The robot's distance sensor has two round cans that look like eyes. Turn it into a cat that young pupils recognise across a classroom.

Datum is the point midway between the eyes, on the front of the sensor's board. The cans are 16 mm across, 26 apart and 12 long; they vary by 0.2 in size and 0.3 in spacing, and their fronts must stay open. A crystal, 9.8 × 3.6 mm with round ends, sits 7.7 above the datum and stands 3.5 forward. Round each can, against the board, lies a rubber ring, 19 across and 1.5 thick, with a sticky front. The rings' 15 mm bores grip the cans with about 10 N.

The eyes are 99 mm above the ground and the robot may be 140 high. Below, screw heads start 32 mm under the eyes, and the head sweeps over them. A light servo turns it. Pupils will touch it. 3,000 a year.

Everything here is outline, so I cut it by laser from 3 mm blue acrylic: ears, cheeks, whiskers, nose and mouth come in one pass.

The eye holes are 16.5 mm, which just takes the cans at their worst size and spacing. The back of the face sticks to the two rubber rings, so it needs no screws. A pull of more than the rings' 10 N draws it off the cans, and it is pushed on again. It then lies 1.5 mm off the board, and the cans stand 7.5 mm out in front of it. The crystal is 3.5 mm high and would hit the face, so it gets a slot of 10.3 × 4.1 mm. About 2.2 mm of acrylic remains between that slot and each eye.

The ears end 26 mm above the eyes and the chin 28.9 below, inside both limits. The whiskers are slits 2.7 mm wide, open at the edge. The prong between each pair is only 2.2 mm wide, and that is where a dropped face will break first.

Pupils will touch the face, so the ear tips and the eight corners where the slits meet the edge are all rounded to 1 mm. A radius of 0.4 mm would leave the ear tips too sharp, and plain slits would be worse: the sharpest corner, under each lower slit, would be a point of 31°.

The model, in build123d:

```python
"""Cat face. Lies flat, with the point between the eyes at the origin, y up and z forward.

Its back is z = 0, which is 1.5 in front of the brief's datum.
"""

from build123d import *

ACRYLIC = 3
CAN_EYE_D = 16
EYES = 26
CRYSTAL = (9.8, 3.6, 3.5, 7.7)  # length, width, height, above the eyes
EAR_TIP, EAR_ROOT, EAR_ROOT_R = (15.2, 26.7), (7.3, 14), 4.5  # x, and height over the eyes
CHEEK, JAW, CHIN = (27.7, -7.1), (24.2, -17.2), -28.9  # JAW falls in the lower slit, which leaves a whole arc for the rounding below it
TOUCH_R = 1  # ear tips and corners of the whisker slits, which pupils touch
WHISKERS, WHISKER_W, WHISKER_ANGLE = [(17.8, -13), (16.3, -18.8)], 2.7, 20
CAT_NOSE = (6, 3.6, -12)  # length, width, height
CAT_LIP = [(0, -18.8), (4.5, -19.9), (8.3, -18)]
CAT_LINE = 1.8
EYE_BORE = CAN_EYE_D + 0.5  # clears the HC-SR04's cans, which vary by 0.2 in size and 0.3 in spacing

with BuildPart() as face:
    with BuildSketch() as outline:
        with BuildLine():
            chin = TangentArc((0, CHIN), JAW, tangent=(1, 0))
            cheek = TangentArc(JAW, CHEEK, tangent=chin % 1)
            TangentArc(CHEEK, EAR_TIP, tangent=cheek % 1)
            Polyline(EAR_TIP, EAR_ROOT, (0, EAR_ROOT[1]), (0, CHIN))
        make_face()
        fillet(outline.vertices().sort_by_distance(EAR_ROOT)[0], EAR_ROOT_R)
        fillet(outline.vertices().sort_by_distance(EAR_TIP)[0], TOUCH_R)
        for start in WHISKERS:
            with Locations(Pos(start) * Rot(Z=WHISKER_ANGLE) * Pos(EYES / 2, 0)):
                SlotCenterToCenter(EYES, WHISKER_W, mode=Mode.SUBTRACT)
        fillet(outline.vertices().sort_by(Axis.X)[-5:-1], TOUCH_R)  # the slits' four corners; the outermost point is CHEEK
        with Locations((EYES / 2, 0)):
            Circle(EYE_BORE / 2, mode=Mode.SUBTRACT)
        SlotArc(Edge.make_three_point_arc(*CAT_LIP), CAT_LINE, mode=Mode.SUBTRACT)
        mirror(about=Plane.YZ)
        with Locations((0, CRYSTAL[3])):
            SlotOverall(CRYSTAL[0] + 0.5, CRYSTAL[1] + 0.5, mode=Mode.SUBTRACT)
        with Locations((0, CAT_NOSE[2])):
            SlotOverall(*CAT_NOSE[:2], mode=Mode.SUBTRACT)
            Rectangle(CAT_LINE, CAT_NOSE[2] - CAT_LIP[0][1], align=(Align.CENTER, Align.MAX), mode=Mode.SUBTRACT)
    extrude(amount=ACRYLIC)

result = face.part
```
